A satellite antenna stands on a stalk above a robot's thin deck. The part between stalk and deck spreads the load and keeps rain out of the hole.

- Deck: 2 mm aluminium sheet with a 12.5 mm hole, the datum.
- Stalk: 22 mm across, with a flat shoulder and a 12 mm stud, 26 mm long, that passes through part and deck into a 10.8 mm high nut.
- The part may therefore be up to 13 mm high.
- Other fittings leave a radius of 46 mm free.
- Antenna: 0.38 kg, centred about 112 mm above the deck; 3 g bumps tip it with 1.3 N m.
- Rain must pass neither under the part nor down along the stud.
- Two on each robot, 200 a year.

The thin deck settles the width. On its own 22 mm shoulder the stalk would press on the sheet with 1.3 N m / 11 mm = 118 N at one edge. A foot 84 mm across brings that down to 31 N and stays 4 mm inside the free radius.

Water has two ways in, so there are two O-ring seats. The lower one, 22 mm across and 1.5 mm deep, squeezes an 18 × 2 ring by 25% against the deck. The upper, 16 mm across and 1.1 mm deep, squeezes a 13 × 1.5 ring by 27% under the stalk's shoulder. Between them runs a 12.5 mm bore.

At 10 mm high the foot has room for both seats and leaves the nut its full thread. The top edge slopes down to a 6 mm rim. Everything is round, so it is turned from a slice of 6061-T6 bar.

CAD program (build123d, mm):

```python
"""Disc foot."""

from functools import cache
from build123d import *

SEAL_R, SEAL_H, STALK_SEAL_R, STALK_SEAL_H = 11, 1.5, 8, 1.1  # seats of the 18 x 2 and 13 x 1.5 O-rings round the studs
DISC_FOOT_H = 10
DISC_FOOT = [(SEAL_R, 0), (42, 0), (42, 6), (36, DISC_FOOT_H), (STALK_SEAL_R, DISC_FOOT_H), (STALK_SEAL_R, DISC_FOOT_H - STALK_SEAL_H), (6.25, DISC_FOOT_H - STALK_SEAL_H), (6.25, SEAL_H), (SEAL_R, SEAL_H)]


def turned(profile, radius=0, mode=Mode.ADD):
    """A body of revolution about z from (radius, z) points."""
    with BuildSketch() as outline:
        Polygon(*profile, align=None)
        if radius:
            fillet([v for v in outline.vertices() if v.X > 0], radius)
    revolve(Plane.XZ * outline.sketch, Axis.Z, mode=mode)


def broken(profile, edge=0.5):
    """The profile with a lead-in chamfer on each square outside corner."""
    points = []
    for a, b, c in zip(profile[-1:] + profile, profile, profile[1:] + profile[:1]):
        before, after = (Vector(b) - Vector(a)).normalized(), (Vector(c) - Vector(b)).normalized()
        if b[0] > 0 and before.cross(after).Z > 0.99:
            points += [(b[0] - before.X * edge, b[1] - before.Y * edge), (b[0] + after.X * edge, b[1] + after.Y * edge)]
        else:
            points.append(b)
    return points


def plain_turned(profile, edge=0.5):
    with BuildPart() as piece:
        turned(broken(profile, edge))
    return piece.part


@cache
def make_disc_foot():
    return plain_turned(DISC_FOOT, 0.3)


result = make_disc_foot()
```
